A hand-cranked screw racks a circuit breaker in and out of its cabinet. It needs a collar near each end: the front one holds the screw in its bearing, the rear one ends the travel against the nut.

- Screw: 18 mm nominal diameter at both places, with a 5 mm cross hole for a slotted pin 24 mm long. The hole's centre lies 6 mm from the plane of the collar's thrust face.
- Front place: the collar turns inside a 27 mm bore and bears on its flat floor. The square for the crank begins 13 mm in front of that floor.
- Rear place: the end of a bronze nut, 26 mm across, runs against the collar.
- Thrust: up to 4.6 kN at either place, when someone forces the crank.
- Indoor use with occasional condensation.
- Quantity: 3000 a year, for both places together.

Both places ask for the same thing: a ring that passes 4.6 kN from a flat face into a cross pin. One design therefore serves both.

It is a plain ring, 18 inside, 26 outside and 12 long, bored and parted from bright bar and then cross-drilled. Free-cutting steel suits a part that is all lathe work and is never welded.

- **26 outside:** it turns in the 27 bore with 0.5 to spare all round. Inside its chamfers the thrust face has 235 mm², so 4.6 kN presses on the bearing's floor with 20 MPa.
- **12 long:** this leaves 1 before the crank's square. The pin hole sits in the middle, 6 from either face, so the collar can be fitted either way round.
- **Wall of 4:** the 24 long pin bears on 3 of it at each side. That gives 4.6 kN / (2 x 3 x 5 mm²) = 153 MPa, and the pin's ends stay below the surface.

Edges are chamfered 0.3, and zinc protects it from condensation.

The model, in build123d:

```python
"""Screw collar."""

from build123d import *

RACK_D = 18
COLLAR_D = 26
COLLAR_L = 12
COLLAR_PIN = 5
LOW, CUT = (Align.CENTER, Align.CENTER, Align.MIN), Mode.SUBTRACT
RIGHT = (1, 0, 0)


def rounds(diameter, *centres):
    with BuildSketch() as sketch:
        with Locations(*(centres or [(0, 0)])):
            Circle(diameter / 2)
    return sketch.sketch


def along_x(sketch, start, end, mode=Mode.ADD):
    """Extrudes a sketch in (y, z) into the piece that is being built."""
    extrude(Plane.YZ.offset(start) * sketch, end - start, dir=RIGHT, mode=mode)


def make_tube(outside, bore, length, edge=0):
    with BuildPart() as tube:
        Cylinder(outside / 2, length, align=LOW)
        Hole(bore / 2)
        if edge:
            chamfer(tube.edges().filter_by(GeomType.CIRCLE), edge)
    return tube.part


with BuildPart() as collar:
    add(make_tube(COLLAR_D, RACK_D, COLLAR_L, 0.3))
    along_x(rounds(COLLAR_PIN, (0, COLLAR_L / 2)), -COLLAR_D, COLLAR_D, CUT)

result = collar.part
```
